Hinged glazed doors close the back of a machine hood, and each has an upper and a lower crossbar. A bar fits between two upright stiles, 533 mm apart face to face and 30 mm square, with a slot that is 8.2 mm wide at its mouth and 16.5 mm wide behind its 2.2 mm lips. A 6.2 mm hole through each stile gives a key access along the bar's axis. The pane is 5 mm acrylic in a rubber channel 8.2 mm wide. It enters the bar by 5 mm along the middle of the door's thickness, and its 24 N rest on the lower bar. For 30 machines a year, 240 bars are needed.

The bar has to hold a pane's edge and keep two stiles apart. A 30 mm slotted aluminium profile does both: its 8.2 mm slot takes the rubber channel directly, so there is no glazing bead to cut or screw on, and its faces lie flush with the stiles.

The pane's 24 N over 533 mm is a small load, so the stiles' thickness sets the size, not bending. The bar is sawn square to 533 mm. The end faces pull up against the stiles and square the door.

Each end of the 6.8 mm core is tapped M8, 22 mm deep. The screw's head sits in the stile's slot and is reached through the key hole. One bar can therefore come off again to change a pane. With 240 a year, a part that needs only a saw and a tap before anodising saves real time.

The part in build123d (millimetres):

```python
"""Rear door bar."""

from functools import cache, wraps
from types import SimpleNamespace as Sizes
from build123d import *

EDGE_BREAK = 0.3  # on the cut edges of large pieces that a hand meets
PROFILE, DOOR_PROFILE, SLOT, CORE = 40, 30, 8.2, 6.8
LIP = {PROFILE: 4.3, DOOR_PROFILE: 2.2}
GATE_W = 593
PITCH = {3: 0.5, 4: 0.7, 5: 0.8, 6: 1, 8: 1.25}
AL_6063 = "aluminium 6063-T6"
SILVER = "aluminium"
UP = (0, 0, 1)
DOWN = (0, 0, -1)
LEFT = (-1, 0, 0)
RIGHT = (1, 0, 0)
FRONT = (0, -1, 0)
CUT = Mode.SUBTRACT
drawing = Sizes(holes=[], edges=[], drilled=True)


def piece(**entry):
    """Enters a piece in the parts list and keeps its holes and dressed edges; .blank() is the piece before drilling and dressing."""
    def enter(build):
        def run(drilled):
            drawing.holes, drawing.edges, drawing.drilled = [], [], drilled
            shape = build()
            make.holes, make.edges = drawing.holes, drawing.edges
            return shape

        make = cache(wraps(build)(lambda: run(True)))
        make.blank, make.folder = cache(lambda: run(False)), build.__name__[len("make_"):]
        make.name = make.folder.replace("_", " ").capitalize()
        make.entry = entry if "bought" in entry else {"folder": make.folder, **entry}
        return make
    return enter


def made(material, finish, **words):
    return piece(material=material, finish=finish, **words)


def frame(origin=(0, 0, 0), z=UP, x=None):
    return Plane(origin=origin, x_dir=x, z_dir=z).location


def grid(xs, ys, zs):
    xs, ys, zs = (v if isinstance(v, (tuple, list)) else [v] for v in (xs, ys, zs))
    return [(x, y, z) for x in xs for y in ys for z in zs]


def prism(axis, outline, start, end, voids=(), mode=Mode.ADD):
    """Extrudes corners (u, v) or (u, v, radius) along an axis; u and v are the other two axes in their order."""
    plane = {"x": Plane.YZ.offset(start), "y": Plane.XZ.offset(-end), "z": Plane.XY.offset(start)}[axis]
    with BuildSketch(plane, mode=Mode.PRIVATE) as section:
        Polygon(*[p[:2] for p in outline], align=None)
        for u, v, radius in (p for p in outline if len(p) > 2 and p[2]):
            fillet(section.vertices().sort_by_distance((u, v, 0))[0], radius)
        for void in voids:
            Polygon(*void, align=None, mode=CUT)
    extrude(section.sketch, end - start, dir=plane.z_dir, mode=mode)


def turned(outline, points=((0, 0, 0),), way=UP, mode=Mode.ADD):
    """Revolves corners (diameter, length) about the way, at each point."""
    with BuildPart(mode=Mode.PRIVATE) as body:
        with BuildSketch(Plane.XZ):
            Polygon(*[(d / 2, z) for d, z in outline], align=None)
        revolve(axis=Axis.Z)
    with Locations(*[frame(p, way) for p in points]):
        add(body.part, mode=mode)


def boss(points, way, d, length, mode=Mode.ADD):
    turned([(0, 0), (d, 0), (d, length), (0, length)], points, way, mode)


def drilled(points, way, d, depth, blind=False, mouth=(), **kind):
    """Holes of full diameter to the depth; a blind one ends in the drill's point."""
    drawing.holes += [dict(at=tuple(p), way=tuple(way), d=d, depth=depth, blind=blind, **kind) for p in points]
    if drawing.drilled:
        wall = list(mouth or [(d, 0)])
        wall += [(d, depth)] if wall[-1][1] < depth else []
        turned([(0, 0), *wall, (0, depth + 0.3 * d * blind)], points, way, CUT)


def tapped(points, way, size, depth, blind=True):
    core = round(size - PITCH[size] + 0.01, 1)
    if blind:
        drilled(points, way, core, depth + 3 * PITCH[size], True, [(size, 0), (size, depth), (core, depth)], tap=size, tap_depth=depth)
    else:
        drilled(points, way, core, depth, False, [(size, 0), (size, depth)], tap=size, tap_depth=depth)


def pierced(points, d, through, way=UP):
    """Round holes that are cut with the outline."""
    boss([(*p, 0)[:3] for p in points], way, d, through, CUT)


def end_faces(part, axis):
    levels = part.faces().filter_by(axis).group_by(axis)
    return levels[0] + levels[-1]


def rims(part, axis):
    """The outer edges of both ends."""
    return ShapeList(edge for face in end_faces(part, axis) for edge in face.outer_wire().edges())


def dressed(sharp):
    """Breaks cut edges."""
    drawing.edges += sharp
    if drawing.drilled:
        chamfer(sharp, EDGE_BREAK)


def quartered(points):
    return [[(c * u + s * v, c * v - s * u) for u, v in points] for c, s in ((1, 0), (0, 1), (-1, 0), (0, -1))]


def slotted_section(size):
    """Outline and voids of the 40 or 30 mm profile with 8 mm slots."""
    face, under, mouth = size / 2, size / 2 - LIP[size], SLOT / 2
    if size == PROFILE:
        half = [(5.5, 7.5), (10, 12), (10, under), (mouth, under), (mouth, face - 1), (5.2, face - 1), (5.2, face), (face - 1, face)]
        voids = quartered([(12.5, 12.5), (17.8, 12.5), (17.8, 17.8), (12.5, 17.8)])
    else:
        half, voids = [(4.25, 6), (8.25, 10), (8.25, under), (mouth, under), (mouth, face), (face - 1, face)], []
    side = [(-u, v) for u, v in reversed(half)] + half
    return [p for quarter in quartered(side) for p in quarter], voids


def profile(size, length, tapped_ends=True, keyholes_z=(), keyholes_y=(), free_ends=False):
    """A length of profile; a key reaches each end screw of the next member through a keyhole."""
    outline, voids = slotted_section(size)
    web = min(abs(v) for u, v in outline if abs(u) < abs(v))

    def on_the_skin(edge):
        across, out, _ = sorted(map(abs, edge.center()))
        return across > SLOT and out > size / 2 - 1

    with BuildPart() as part:
        prism("x", outline, -length / 2, length / 2, voids)
        pierced([(-length / 2, 0, 0)], CORE, length, RIGHT)
        if free_ends:
            dressed(rims(part, Axis.X).filter_by(on_the_skin))
        if tapped_ends:
            tapped([(-length / 2, 0, 0)], RIGHT, 8, 22)
            tapped([(length / 2, 0, 0)], LEFT, 8, 22)
        if keyholes_z:
            drilled(grid(keyholes_z, 0, web), DOWN, 6.2, 2 * web)
        if keyholes_y:
            drilled(grid(keyholes_y, web, 0), FRONT, 6, 2 * web)
    return part.part


@made(AL_6063, SILVER)
def make_rear_door_bar():
    return profile(DOOR_PROFILE, GATE_W - 2 * DOOR_PROFILE)


result = make_rear_door_bar()
```
